The last gear of a small toy's drive turns the wheels' axle.

- Mate: a nylon pinion of 10 teeth, module 0.5, 20 degrees, shifted out by 0.2 module; centres 10 mm apart.
- The axle turns at a third of the pinion's speed, 228 rpm, in both directions.
- Stalled, the axle sees 90 mN m.
- The steel axle is 2.5 mm thick and knurled, with a collar 3.5 mm across and 1.1 mm long as a stop. Take the collar's outer face, away from the seat, as x = 0.
- The pinion's teeth lie from x = −1.5 to 3.
- Another gear's rim turns at x = −1.5 and reaches within 1.6 mm of the axle's centre. Axle and gear float towards each other by up to 0.65 mm; nothing may touch.
- The housing's wall is at x = 7.5, and the wheels let the axle float 0.4 mm towards it.

The gear is greased, gets no service, and must not slip on the axle. We need 100,000 a year.

A third of the speed means 30 teeth. They are shifted in by 0.2 module to suit the pinion, which keeps the centres at 10 mm. The gear is moulded in acetal, which runs well against nylon, and at this volume needs no cutting.

At stall the teeth carry 90 / 7.5 = 12 N, over a face 2.5 mm wide that lies wholly within the pinion's length.

The axle's collar would stand out toward the neighbouring rim, so it is sunk in a recess 3.9 mm wide and 1.1 mm deep. Gear and collar are then flush at x = 0, and 1.5 − 0.65 = 0.85 mm stays free at the ends of the float.

A hub 5.6 mm across runs on to x = 6.9, which leaves 0.6 mm to the wall. The axle floats 0.4 mm that way, so 0.6 − 0.4 = 0.2 mm stays free. A hub to x = 7.2 would grip over 0.3 mm more, but its gap would be 0.1 mm less than the float, and it would rub on the wall. The bore is 2.48 mm wide and 5.8 mm long, with a lead-in of 0.3 mm at each end. The knurl bites over the 5.2 mm between them, and has to hold 90 / 1.25 = 72 N at its surface.

The part in CadQuery (millimetres):

```python
"""Axle gear. z runs along the axle as the brief's x does, from the same zero."""

import math
import cadquery as cq

DRAFT = 1
MODULE = 0.5
AXLE_Z = 30
SHIFT, BACKLASH = 0.2, 0.05
GEAR_W = 2.5
GRIP = 0.02
JOURNAL_D = 2.5
AXLE_COLLAR_D = 3.5
AXLE_COLLAR_L = 1.1  # the collar is sunk in this gear, clear of the neighbouring gear's rim
HUB_BORE = JOURNAL_D - GRIP
HUB_END = 6.9  # clear of the housing's wall at 7.5, toward which the axle floats 0.4


def polar(radius, degrees):
    return (radius * math.cos(math.radians(degrees)), radius * math.sin(math.radians(degrees)))


def post(d, z0, z1, draft=0.6):
    """A round boss or core pin that stands on z0 and narrows toward z1."""
    return cq.Workplane("XY", origin=(0, 0, z0)).circle(d / 2).extrude(z1 - z0, taper=draft)


def turned(profile):
    """A body of revolution about z from points (radius, z)."""
    return cq.Workplane("XZ").polyline(profile).close().revolve(360, (0, 0), (0, 1))


def gear(teeth, z0, z1):
    """Involute spur teeth, 20 degrees; wheels are shifted in."""
    shift = -SHIFT
    pitch, pressure = MODULE * teeth / 2, math.radians(20)
    base, tip, root = pitch * math.cos(pressure), pitch + MODULE * (shift + 1), pitch + MODULE * (shift - 1.25)
    thick = MODULE * (math.pi / 2 + 2 * shift * math.tan(pressure)) - BACKLASH
    start = max(base, root + 0.15)
    middle = (start + tip) / 2

    def involute(a):
        return math.tan(a) - a

    def half(r):
        return math.degrees(thick / (2 * pitch) + involute(pressure) - involute(math.acos(min(base / r, 1))))

    outline = cq.Workplane("XY", origin=(0, 0, z0))
    for k in range(teeth):
        def spot(r, way):
            return polar(r, k * 360 / teeth + way * half(r))

        foot = spot(root, -1)
        outline = outline.lineTo(*foot) if k else outline.moveTo(*foot)
        outline = (
            outline.lineTo(*spot(start, -1))
            .threePointArc(spot(middle, -1), spot(tip, -1))
            .lineTo(*spot(tip, 1))
            .threePointArc(spot(middle, 1), spot(start, 1))
            .lineTo(*spot(root, 1))
        )
    return outline.close().extrude(z1 - z0)


def bore(d, z0, z1, lead=0.3):
    """A shaft's hole with a lead-in at both ends."""
    return turned([(0, z0), (d / 2 + lead, z0), (d / 2, z0 + lead), (d / 2, z1 - lead), (d / 2 + lead, z1), (0, z1)])


result = (
    gear(AXLE_Z, 0, GEAR_W)
    .union(post(5.6, GEAR_W, HUB_END))
    .cut(post(AXLE_COLLAR_D + 0.4, 0, AXLE_COLLAR_L, DRAFT))
    .cut(bore(HUB_BORE, AXLE_COLLAR_L, HUB_END))
)
```
